Please design the shelf for the drone's three radio units, behind the wing.

Datum: fuselage centre line and seam height; y aft.

- It lies on two longerons whose tops are 1.5 above the seam. They are 12 wide, and their outer edges are about 97 from the centre line at y = 240 and 94 at y = 300.
- Outside them the seam strip rises to 12 above the seam, so the shelf must stay inside it.
- Units, all centred on y = 270: a video transmitter 52 wide and 34 long on the centre line; a telemetry radio 28 × 50 at 54 to port; a receiver 24 × 38 at 54 to starboard. Together they weigh 77 g.
- Load: 4 g.

Cables reach the units from the front. 40 a year.

At 4 g the radios weigh 3 N. Across the 167 or so between the longerons that is 3 × 167 / 4 = 125 N mm on a section of 90 mm³: 1.4 MPa. Strength decides nothing here, so the shelf is a plain plate of 3 mm plywood, laser-cut and varnished, with no ribs or flanges.

It is 60 long, from y = 240 to 300, which leaves 5 before and behind the longest unit. Its ends reach out over 11 of the longerons' 12 for a good glue face, and stop about half a millimetre short of the seam strips. As the fuselage narrows aft, the shelf tapers with it, from about 193 wide in front to 185 behind. It has no holes: the units stick to its flat top, and their leads come in over the front edge.

CAD program (CadQuery, mm):

```python
"""Radio shelf. Lies across the longerons. The origin is the middle of the plate, at y = 270 and 3 above the seam."""

import math
import cadquery as cq

PLY = 3
BOND = 0.15  # glue line inside a skin
NOSE_Y, CAP_Y, END_Y = -756, -700, 752
HULL_WALL = 1.3
HULL_ROWS = [  # y, half width, height, depth, fullness above and below
    (NOSE_Y, 0, 0, 0, 2, 2.6), (-740, 30, 9, 32, 2, 2.6), (CAP_Y, 56, 19, 50, 2, 2.6), (-650, 75, 33, 58, 2, 2.6), (-550, 97, 61, 68, 2.2, 2.6),
    (-400, 109, 88, 79, 2.6, 2.6), (-230, 112, 97, 84, 2.8, 2.6), (-50, 110, 92, 84, 2.5, 2.6), (150, 104, 78, 77, 2.2, 2.5),
    (330, 94, 65, 65, 2.1, 2.4), (520, 77, 55, 49, 2.1, 2.3), (680, 54, 47, 31, 2.1, 2.1), (END_Y, 39, 43, 22, 2.2, 2)]
HULL_LEAN = {1: 0.12, -1: 0.07}  # the sides lean in from the chine: its crease, and the draft
STRIP_T = 0.5
SHELF_Y = 270
SHELF_L = 60


def fair(rows):
    """The smooth curve through a table: a function from its first column to the others."""
    at, *columns = zip(*rows)
    steps = [b - a for a, b in zip(at, at[1:])]
    bends = [[0] * len(at) for _ in columns]
    for v, m in zip(columns, bends):
        for k in [*range(1, len(at) - 1)] * 40:
            kink = (v[k + 1] - v[k]) / steps[k] - (v[k] - v[k - 1]) / steps[k - 1]
            m[k] = (6 * kink - steps[k - 1] * m[k - 1] - steps[k] * m[k + 1]) / (2 * (steps[k - 1] + steps[k]))

    def curve(t):
        k = min(max(sum(start <= t for start in at) - 1, 0), len(steps) - 1)
        b = (t - at[k]) / steps[k]
        a = 1 - b
        return [a * v[k] + b * v[k + 1] + ((a ** 3 - a) * m[k] + (b ** 3 - b) * m[k + 1]) * steps[k] ** 2 / 6 for v, m in zip(columns, bends)]
    return curve


def halve(low, high, too_far):
    """Where too_far turns true between low and high."""
    for _ in range(30):
        low, high = (low, (low + high) / 2) if too_far((low + high) / 2) else ((low + high) / 2, high)
    return low


hull_size = fair([(math.sqrt(y - NOSE_Y), *sizes) for y, *sizes in HULL_ROWS])


def hull_surface(y, turn, side):
    width, height, depth, above, below = hull_size(math.sqrt(y - NOSE_Y))
    high, n = (height, above) if side > 0 else (depth, below)
    c, s = math.cos(turn), math.sin(turn)
    r = (abs(c) ** n + abs(s) ** n) ** (-1 / n)
    return (width - HULL_LEAN[side] * min(high, width) * r * s) * r * c, side * high * r * s


def hull_point(y, turn, side, inset=0):
    """On the upper (side 1) or lower (-1) shell, turn radians from the port chine, inset under its surface."""
    x, z = hull_surface(y, turn, side)
    if not inset:
        return x, y, z
    (x1, z1), (x2, z2) = hull_surface(y, turn + 1e-4, side), hull_surface(y + 0.01, turn, side)
    run = math.hypot(x1 - x, z1 - z)
    nx, nz = side * (z1 - z) / run, side * (x - x1) / run
    step = inset * math.hypot(1, ((x2 - x) * nx + (z2 - z) * nz) / 0.01)
    return (x - step / nx, y, 0) if abs(z) < 1e-9 else (x - step * nx, y, z - step * nz)


def hull_width(y, z, inset=0):
    side = 1 if z >= 0 else -1
    return hull_point(y, halve(0, math.pi / 2, lambda a: abs(hull_point(y, a, side, inset)[2]) > abs(z)), side, inset)[0]


INSIDE = HULL_WALL + BOND
IN_STRIP = INSIDE + STRIP_T + BOND

ends = [(hull_width(SHELF_Y + v, 1.5 * PLY, IN_STRIP + 0.5), v) for v in (-SHELF_L / 2, SHELF_L / 2)]
shelf = (
    cq.Workplane("XY")
    .polyline([*ends, *[(-x, v) for x, v in ends[::-1]]])
    .close()
    .extrude(PLY / 2, both=True)
)

result = shelf
```
